- One of two legs that carry a deck's end rail, which is drawn out by hand to support long loads.
- 240 a year.
- Datum: mouth of the leg's sleeve in the deck; plus is outward.
- The sleeve is 44 x 74 mm inside and 421 long. A cross member closes its inner end, and bumps on a closed rail should go into that.
- The rail is 50 mm thick and 100 high. Its inner face is at 46 when closed and at 296 when fully out.
- Worst load: 4.45 kN down on the rail's middle, over this leg, with the rail out.
- Mud and rain get in; it must still slide by hand.

Fully out, the load stands 321 mm from the sleeve's mouth, which makes 1.43 kN m. A rectangular tube, 40 x 70 x 3 in S235, has a section modulus of about 10,660 mm³ and sees 134 MPa, of 235. Standing on edge it uses the sleeve's height, and leaves 2 mm on each side for paint and dirt.

It is sawn to 467 mm, the sleeve's 421 plus the 46 outside. So it butts on the cross member just as the rail is home, and a bump doesn't load any lock. Fully out, 171 mm remain in the sleeve.

The load lifts the leg's tail against the sleeve's roof with 4.45 x 321 / 155 = 9.2 kN; whether the 3 mm wall dents there is to be tested. One 8 mm hole in the top wall, 16 mm from the tail, takes a push-in nylon glide there, so that steel doesn't scrape on paint. The rest is a plain saw cut, welded to the rail and powder-coated.

The model, in build123d:

```python
"""Rail leg. Its origin is the middle of the tube, 187.5 mm inward of the sleeve's mouth when the rail is closed; +x is outward, +z up."""

from functools import cache
from build123d import *

FRAME_W = 50
TUBE_T = 3
CROSS_X = 283
BAY_X = CROSS_X + FRAME_W / 2  # the cross member's outer face, from the deck's middle
RAIL_X = 775
LEG_W, LEG_H, LEG_L = 40, 70, RAIL_X - BAY_X  # pushed home, the legs butt on the cross member
GLIDE_STEM_D = 8
GLIDE_X = 16 - LEG_L / 2


def circles(points, diameter):
    with BuildSketch() as sketch:
        with Locations(*points):
            Circle(diameter / 2)
    return sketch.sketch


def box_tube(width, height, wall):
    """Section of a cold-formed tube, across x."""
    with BuildSketch(Plane.YZ) as sketch:
        RectangleRounded(width, height, 2 * wall)
        RectangleRounded(width - 2 * wall, height - 2 * wall, wall, mode=Mode.SUBTRACT)
    return sketch.sketch


@cache
def make_rail_leg():
    with BuildPart() as part:
        extrude(box_tube(LEG_W, LEG_H, TUBE_T), LEG_L / 2, both=True)
        extrude(circles([(GLIDE_X, 0)], GLIDE_STEM_D), LEG_H, mode=Mode.SUBTRACT)
    return part.part


result = make_rail_leg()
```
